The lower half of a quadcopter's motor pod carries the motor at an arm's tip, and is also the foot it lands on. Measure from the motor's axis and the ground.

- Arm: 25 mm tube, axis 19 mm up, ending 92 mm from the motor's axis. A metal plug, 24.8 mm across, extends it by 8 mm and has a 4.2 mm cross hole at 88 mm.
- Motor: face 26 mm up, 49 mm across, four M4 screws on a 30 mm circle, with a central recess of 16 mm.
- An upper shell closes the pod from the tube's axis upward. Four 2.9 mm tapping screws from below hold it, at (108.5, ±16) and (43, ±11).
- Loads: 35 N thrust, 1 N m motor torque, 310 N landing under the motor.
- Water must drain, and a speed controller above needs air.
- 40,000 a year.

A foot, a motor seat and half a tube clamp in one piece, 40,000 times a year, means moulding. PA6-GF30 gives the stiffness, with a wall of 2.5 mm.

The outline is a bar that flows into a round cup of 36 mm radius, so the landing load meets no sharp corner. The motor stands on a hollow pedestal with a 3 mm seat. A 15.7 mm spigot centres it, and 6 mm holes take metal sleeves that bear the M4 preload. Two ribs lead its thrust into the bar.

An M4 bolt through the plug stops the pod sliding or rolling. At 0.5 N m it pulls about 625 N, so two bosses on webs run in to the plug and take that in compression. The webs are thick, so the first shots need a look for sink.

Wells take the four screws. Holes in the floor drain the cup and the bar, and slots in the neck admit air. The full-width ribs at 94 and 84.5 mm close off two chambers under the tube's end, which those holes can't drain. Each therefore has its own 3 mm hole through the floor on the arm's centre line, at 103 and 89 mm from the motor's axis. The mould parts along the seam, with two slides for the slots and bolt pockets.

CAD program (build123d, mm):

```python
"""Pod base. The arm comes in from -x, so the brief's distances along it are negative here."""

from math import cos, hypot, radians, sin, sqrt, tan
from build123d import *

PLATE = 3
BAY = 32
AXIS_Z = PLATE + BAY / 2
LEAD_IN, BOND, POCKET_PLAY = 0.5, 0.1, 0.3
DRAFT, RIB_DRAFT, SHUT_OFF, FLARE = 1, 0.5, 3, 10  # of moulded walls, of ribs and bores, where steel shuts on steel, at a tube seat's edges
ROOT_X = -332
ROOT_L = 56
KEY_HOLE = 4.2
TUBE_D, TUBE_L = 25, 260  # stock carbon tube, not drilled: a plug is bonded into each end
PLUG_D = 24.8
PLUG_FLANGE = 8
PLUG_X = ROOT_X - ROOT_L / 2
TUBE_START = PLUG_X + PLUG_FLANGE
TUBE_END = TUBE_START + TUBE_L
POD_END, POD_W, POD_WALL, POD_RIB, POD_TOP_Z = -114, 35, 2.5, 1.6, 42
CUP_R, NECK_R, FACET_X = 36, 32, 34.5
KEEL_H, KEEL = 8, (8, 5.5, 0.3)  # the underside rounds in over this height: by so much at the collar, along the bar and round the cup
COLLAR_W = 41
COLLAR_X = (-96, -91)
SEAM = ((-23, AXIS_Z), (-20.5, 26.5))  # where the seam rises to the cup's rim
RIM = ((-5, 22.5, 80), (CUP_R + 1, 21))
NECK_VENTS = ((-39.5, -24, 10.5), (-39.5, -25, AXIS_Z), (-39.5, -27, 27))
VENT_H, VENT_DRAFT = 2.8, 2
CROSS_X, EAR_R, EAR_Y, CROSS_GRIP = TUBE_END + PLUG_FLANGE / 2, 5.5, 21.5, 38
CROSS_HEAD, CROSS_NUT = 7.4, 7.2  # pockets for the M4 bolt's head and nut
EAR_WEB_Y = 11.8  # each ear runs in to the tip plug, on a web to the floor, and the bolt clamps it there
COLLAR_SCREW, NECK_SCREW = (-108.5, 16), (-43, 11)  # from below
HEAD_BORE = 6.2
HEAD_Z = 13
WELL_D = 9.6
SHANK_HOLE = 3.2
BASE_RIBS = (-94, -84.5)
TIE_RIB_Z = 12
MOTOR_Z, SEAT_T, PEDESTAL_R, PEDESTAL_SPIGOT = 26, 3, (24.5, 23.5), (12, 15.7, 1.5)  # the spigot centres the motor: bore, outside, height
DRAIN_D, DRAIN_CIRCLE = 3, 57
TUBE_DRAINS = (-103, -89)  # one for each chamber that the ribs close off under the tube's end
LIMITER_D = 6
FEED_X = -63
MOTOR_CIRCLE = 30  # four M4 on a 30 mm circle
SIDES = (-1, 1)


def square(pitch, y=0):
    return [(i * pitch / 2, y + j * pitch / 2) for i in SIDES for j in SIDES]


POD_SCREWS = [(x, side * y) for x, y in (COLLAR_SCREW, NECK_SCREW) for side in SIDES]
MOTOR_HOLES = square(MOTOR_CIRCLE * sqrt(0.5))


def outline(corners):
    """A polygon of (x, y) or (x, y, corner radius)."""
    with BuildSketch() as sketch:
        with BuildLine():
            Polyline(*[c[:2] for c in corners], close=True)
        make_face()
        for x, y, r in (c for c in corners if len(c) > 2):
            fillet(sketch.vertices().sort_by_distance((x, y, 0))[0], r)
    return sketch.sketch


def turned(profile):
    with BuildPart() as piece:
        revolve(Plane.XZ * outline(profile), Axis.Z)
    return piece.part


def ring(bore, d, h):
    return turned([(bore / 2, 0), (d / 2, 0), (d / 2, h), (bore / 2, h)])


def oblong(x0, x1, y0, y1, r):
    return outline([(x0, y0, r), (x1, y0, r), (x1, y1, r), (x0, y1, r)])


def lean(height, angle=DRAFT):
    return height * tan(radians(angle))


def drafted(sketch, start, end, angle=DRAFT):
    """A prism from one height to another, which narrows by its draft on the way."""
    foot = Plane((0, 0, start), z_dir=(0, 0, end - start))
    prism = Solid.extrude(sketch.face().moved(Location((0, 0, start))), (0, 0, end - start))
    return prism.draft(prism.faces().sort_by(Axis.Z)[1:-1], foot, angle)


def peg(d, start, way, length, angle=DRAFT):
    return Solid.make_cone(d / 2, d / 2 - lean(length, angle), length, Plane(start, z_dir=way))


def across(profile, reach=100):
    """An outline in x and z, drawn out to both sides."""
    return Solid.extrude((Plane.XZ.offset(-reach) * outline(profile)).face(), (0, -2 * reach, 0))


def trough(r, start, way, length, up=1, flare=FLARE):
    """A half-round seat with flared edges, open upward or downward."""
    x, z = r * cos(radians(flare)), -r * sin(radians(flare))
    with BuildSketch() as section:
        with BuildLine():
            ThreePointArc((-x, up * z), (0, -up * r), (x, up * z))
            Polyline((x, up * z), (x + lean(r - z, flare), up * r), (-x - lean(r - z, flare), up * r), (-x, up * z))
        make_face()
    return Solid.extrude((Plane(start, Vector(0, 0, 1).cross(Vector(way)), way) * section.sketch).face(), Vector(way) * length)


def rod(d, start, way, length):
    return Solid.make_cylinder(d / 2, length, Plane(start, z_dir=way))


def pod_plan(inset, keel=0.0, collar=True):
    """The pod seen from above: a collar, and a bar that flows into the motor's cup. keel: how far the underside has rounded in, 0 to 1."""
    wide, half, r = (size - inset - keel * most for size, most in zip((COLLAR_W / 2, POD_W / 2, CUP_R), KEEL))
    start, tip = POD_END + inset, FACET_X - inset - keel * KEEL[2]
    side = [(start, wide, 1.5), (COLLAR_X[0], wide, 3), (COLLAR_X[1], half, 3), (0, half)] if collar else [(start, half, 1.5), (0, half)]
    with BuildSketch() as plan:
        add(outline(side + [(c[0], -c[1], *c[2:]) for c in reversed(side)]))
        Circle(r)
        with Locations((tip, 0)):
            Rectangle(CUP_R, 2 * CUP_R, align=(Align.MIN, Align.CENTER), mode=Mode.SUBTRACT)
        fillet([v for v in plan.vertices() if abs(hypot(v.X, v.Y) - r) < 0.01 and v.X < 0], NECK_R + inset)
        fillet([v for v in plan.vertices() if abs(v.X - tip) < 0.01], 6 - inset)
    return plan.sketch


def pod_hull(wall):
    """The base's outside; with a wall, the room within it."""
    keel, top, r = 1 - wall / 7, SEAM[1][1] + 1, POD_WALL / 2
    share = lambda z: (max(KEEL_H - z, 0) / (KEEL_H - wall)) ** 2
    at = lambda z, more=0: Plane.XY.offset(z) * pod_plan(wall + more + lean(AXIS_Z - z), share(z) * keel)
    with BuildPart() as hull:
        loft([at(wall, r), at(wall + 0.3 * r, 0.3 * r), at(wall + r)])  # the floor's rounded edge
        loft([at(wall + r), at((wall + r + KEEL_H) / 2), at(KEEL_H)])
        loft([at(KEEL_H), at(top)], ruled=True)
    return hull.part


def pedestal(wall):
    """The hollow boss on which the motor stands; with a wall, the room within it."""
    (foot, crown), top = PEDESTAL_R, MOTOR_Z - wall * SEAT_T / POD_WALL
    if wall:
        return turned([(0, -1), (foot - wall + 1, -1), (foot - wall + 1, 0), (foot - wall, 1), (crown - wall, top, 1.5), (0, top)])
    return turned([(0, 1), (foot + 2, 1), (foot + 2, POD_WALL), (foot, POD_WALL, 1.3), (crown, top), (0, top)])


def vents(slots, side, reach=CUP_R):
    """Slots through one side wall, wider outward."""
    start = POD_W / 2 - POD_WALL - 0.5
    more = 2 * lean(reach - POD_W / 2, VENT_DRAFT)
    blades = []
    for x0, x1, z in slots:
        with BuildSketch() as slot:
            SlotOverall(x1 - x0 + more, VENT_H + more)
        blades.append(Plane(((x0 + x1) / 2, side * reach, z), (1, 0, 0), (0, -side, 0)) * drafted(slot.sketch, 0, reach - start, VENT_DRAFT))
    return blades


def cross_pocket(side):
    """In one ear: the cross bolt's hole, and the pocket for its head or, on the other side, its nut."""
    depth, through = EAR_Y - CROSS_GRIP / 2, CROSS_GRIP / 2 - EAR_WEB_Y
    with BuildSketch() as pocket:
        if side > 0:
            Circle(CROSS_HEAD / 2 + lean(depth))
        else:
            RegularPolygon(CROSS_NUT / 2 + lean(depth), 6, major_radius=False)
    return [Plane((CROSS_X, side * EAR_Y, AXIS_Z), (1, 0, 0), (0, -side, 0)) * drafted(pocket.sketch, 0, depth),
            peg(KEY_HOLE + 2 * lean(through, RIB_DRAFT), (CROSS_X, side * CROSS_GRIP / 2, AXIS_Z), (0, -side, 0), through, RIB_DRAFT)]


def pod_seat(up):
    return trough(TUBE_D / 2, (2 * POD_END, 0, AXIS_Z), (1, 0, 0), CROSS_X + EAR_R - 2 * POD_END, up)


def ear_bosses():
    """The ears' inner ends, and their seat on the tube's end and on the plug's flange, which stands steep to take the bolt's pull."""
    start = COLLAR_X[0]
    with BuildPart() as bosses:
        for side in SIDES:
            add(drafted(oblong(BASE_RIBS[0], CROSS_X + EAR_R + lean(AXIS_Z, RIB_DRAFT) + BOND, side * EAR_WEB_Y, side * CUP_R, 0.5), 0, AXIS_Z, RIB_DRAFT))
        add(pod_hull(POD_WALL / 2), mode=Mode.INTERSECT)
        add([rod(2 * EAR_R, (CROSS_X, side * (EAR_WEB_Y + LEAD_IN), AXIS_Z), (0, side, 0), CROSS_GRIP / 2 - EAR_WEB_Y - LEAD_IN) for side in SIDES])
        add([trough(d / 2, (start, 0, AXIS_Z), (1, 0, 0), end - start, flare=SHUT_OFF)
             for d, end in ((TUBE_D, TUBE_END + POCKET_PLAY), (PLUG_D, CROSS_X + 2 * EAR_R))], mode=Mode.SUBTRACT)
    return bosses.part


(x, y), rib = NECK_SCREW, POD_RIB / 2 + lean(AXIS_Z, RIB_DRAFT)
with BuildPart() as room:
    add(pod_hull(POD_WALL))
    add(pedestal(0), mode=Mode.SUBTRACT)
    # wells for the screws, saddles for the tube, and ribs that lead the motor's thrust into the bar
    add([peg(WELL_D + 2 * lean(AXIS_Z), (*at, 0), (0, 0, 1), AXIS_Z) for at in POD_SCREWS], mode=Mode.SUBTRACT)
    add([drafted(oblong(at - rib, at + rib, -CUP_R, CUP_R, 0.5), 0, AXIS_Z, RIB_DRAFT) for at in BASE_RIBS], mode=Mode.SUBTRACT)
    add([drafted(oblong(x, -PEDESTAL_R[1] / 2, side * y - rib, side * y + rib, 0.5), 0, AXIS_Z, RIB_DRAFT) for side in SIDES], mode=Mode.SUBTRACT)
    add(drafted(oblong(x - rib, x + rib, -y, y, 0.5), 0, TIE_RIB_Z, RIB_DRAFT), mode=Mode.SUBTRACT)
with BuildPart() as base:
    add(pod_hull(0))
    add(across([(2 * POD_END, AXIS_Z), *SEAM, *RIM, (RIM[-1][0], POD_TOP_Z), (2 * POD_END, POD_TOP_Z)]), mode=Mode.SUBTRACT)
    add([peg(2 * EAR_R + 1, (CROSS_X, side * (POD_W / 2 - POD_WALL - 1), AXIS_Z), (0, side, 0), EAR_Y - POD_W / 2 + POD_WALL + 1, SHUT_OFF) for side in SIDES])
    add(room.part, mode=Mode.SUBTRACT)
    add(pedestal(0))
    with Locations((0, 0, MOTOR_Z)):
        add(ring(*PEDESTAL_SPIGOT))
    add([pedestal(POD_WALL), pod_seat(1)], mode=Mode.SUBTRACT)
    add(ear_bosses())
    for side in SIDES:
        add(vents(NECK_VENTS[:2], side) + cross_pocket(side), mode=Mode.SUBTRACT)
    add([peg(HEAD_BORE + 2 * lean(HEAD_Z, RIB_DRAFT), (*at, 0), (0, 0, 1), HEAD_Z, RIB_DRAFT) for at in POD_SCREWS], mode=Mode.SUBTRACT)
    add([peg(SHANK_HOLE + BOND, (*at, HEAD_Z), (0, 0, 1), AXIS_Z - HEAD_Z, RIB_DRAFT) for at in POD_SCREWS], mode=Mode.SUBTRACT)
    with Locations((0, 0, MOTOR_Z)):
        Hole(PEDESTAL_SPIGOT[0] / 2, SEAT_T)
        with Locations(*MOTOR_HOLES):
            Hole(LIMITER_D / 2, SEAT_T)
    with PolarLocations(DRAIN_CIRCLE / 2, 2, 90), Locations((0, 0, 0)):
        Hole(DRAIN_D / 2, POD_WALL + 1)
    with Locations(((x - PEDESTAL_R[0]) / 2, 0), (FEED_X, 0), *[(at, 0) for at in TUBE_DRAINS]):
        Hole(DRAIN_D / 2, POD_WALL + 1)

result = base.part
```
